- Assembly aid inside a lift beam: it holds the rear eye of an actuator near its final place until the pin is pushed through.
- Datum: the pin's axis, 46 mm above the housing's steel floor.
- Eye: 17 mm outer radius, 41 mm wide, between two fork lugs 42 mm apart.
- The actuator's 60 mm round body starts 25 mm in front of the axis; behind the axis the floor is free.
- The pin is 20 mm thick with a 1 mm bevel on its end.
- The actuator comes down from above, 15 mm too far forward, then moves back and drops the last 10 mm.
- Load: half of a 4 kg actuator, 20 N. Once the pin is in, nothing may touch the eye.
- 800 a year, coated with the housing.

With 20 N to carry for a few minutes, a scrap of plate is enough: 4 mm S235, laser-cut and welded upright on the housing's floor.

Its top is cut to a 17.7 mm radius about the pin's axis. The eye therefore lies 0.7 mm low before pinning. The pin's 1 mm bevel finds the hole and lifts the eye, which then hangs free of the saddle.

The plate is 32 mm long and lies wholly behind the axis, so it stays clear of the actuator's thick body. Behind the eye it rises to 34.3 mm, 6 mm above the lowest point of the curve. That lip keeps the eye from rolling back, and the actuator passes over it, because it drops only in the last 10 mm.

CAD program (FreeCAD, mm):

```python
"""Anchor saddle. The origin lies on the housing's floor, 46 mm straight below the pin's axis; x runs forward and y up."""

import FreeCAD as App
import Part
from FreeCAD import Vector

DECK_Z = 322
BEAM_T = 4
SADDLE_W = 32
SADDLE_DEEP = 6
SADDLE_GAP = 0.7
ANCHOR_EYE_R = 17
ANCHOR_Z = 372

radius = ANCHOR_EYE_R
axis_z = ANCHOR_Z
middle = -SADDLE_W / 2

axis = axis_z - DECK_Z - BEAM_T
seat = Part.makeBox(
    SADDLE_W,
    axis - radius - SADDLE_GAP + SADDLE_DEEP,
    BEAM_T,
    Vector(middle - SADDLE_W / 2, 0, -BEAM_T / 2),
)
hole = Part.makeCylinder(radius + SADDLE_GAP, 2 * BEAM_T, Vector(0, axis, -BEAM_T))

result = seat.cut(hole)
Part.show(result)
```
